At the crawler's tail a hose guide swings about an upright 25 mm kingpin. I need the hub that carries its bushes.

Measure heights from the underside of the guide's foot, an 8 mm stainless plate with a 46.4 mm hole, to which the hub is welded. The bushes are flanged bronze: 31.06 mm outside, 28 mm long under the flange, flange 40 mm.

The tether pulls with up to 2.8 kN, 410 mm from the pin and 65 mm up. When the guide is against an end stop and the pull is sideways, the stop pushes with 14.5 kN at height 5. The guide must not rock on its pin. Keep the hub under 85 mm high, since hoses cross above. It works under water, in grit, turning slowly. One per crawler, 40 a year.

Tether and stop load the pin at different heights, so one short bush would let the guide rock. The boss is therefore 72 mm long and takes a bush at each end, with their middles 44 mm apart.

In straight towing the upper bush carries 2.8 × (65 - 14)/44 = 3.2 kN. At a stop the lower one carries about 17 kN, or 24 MPa on its 25 × 28 mm, which bronze stands at this slow swing.

It is turned from stainless 304 bar, which welds to the foot. A 46 mm spigot, 8 mm long, centres it in the foot's hole and ends flush below. The 56 mm body above makes a shoulder that seats on the plate and squares the boss before welding. The bore is 31 mm right through, a press fit for both bushes, and chamfered at each end to start them. The wall beside them is 12.5 mm, and 7.5 mm in the spigot.

The model, in CadQuery:

```python
"""Kingpin boss."""

import cadquery as cq

FOOT_T = 8
BUSH_D = 31
BOSS_D = 56
BOSS_SPIGOT = 46
KING_BOSS_L = 72

piece = (
    cq.Workplane("XY")
    .circle(BOSS_SPIGOT / 2)
    .extrude(FOOT_T)
    .faces(">Z")
    .workplane()
    .circle(BOSS_D / 2)
    .extrude(KING_BOSS_L - FOOT_T)
    .faces(">Z")
    .workplane()
    .hole(BUSH_D)
)

# both ends of the bore and the spigot's rim, then the boss's outer rim
piece = piece.faces("<Z").edges().chamfer(0.5)
piece = piece.faces(">Z").edges(cq.selectors.RadiusNthSelector(0)).chamfer(0.5)
piece = piece.faces(">Z").edges(cq.selectors.RadiusNthSelector(-1)).chamfer(1)

result = piece
```
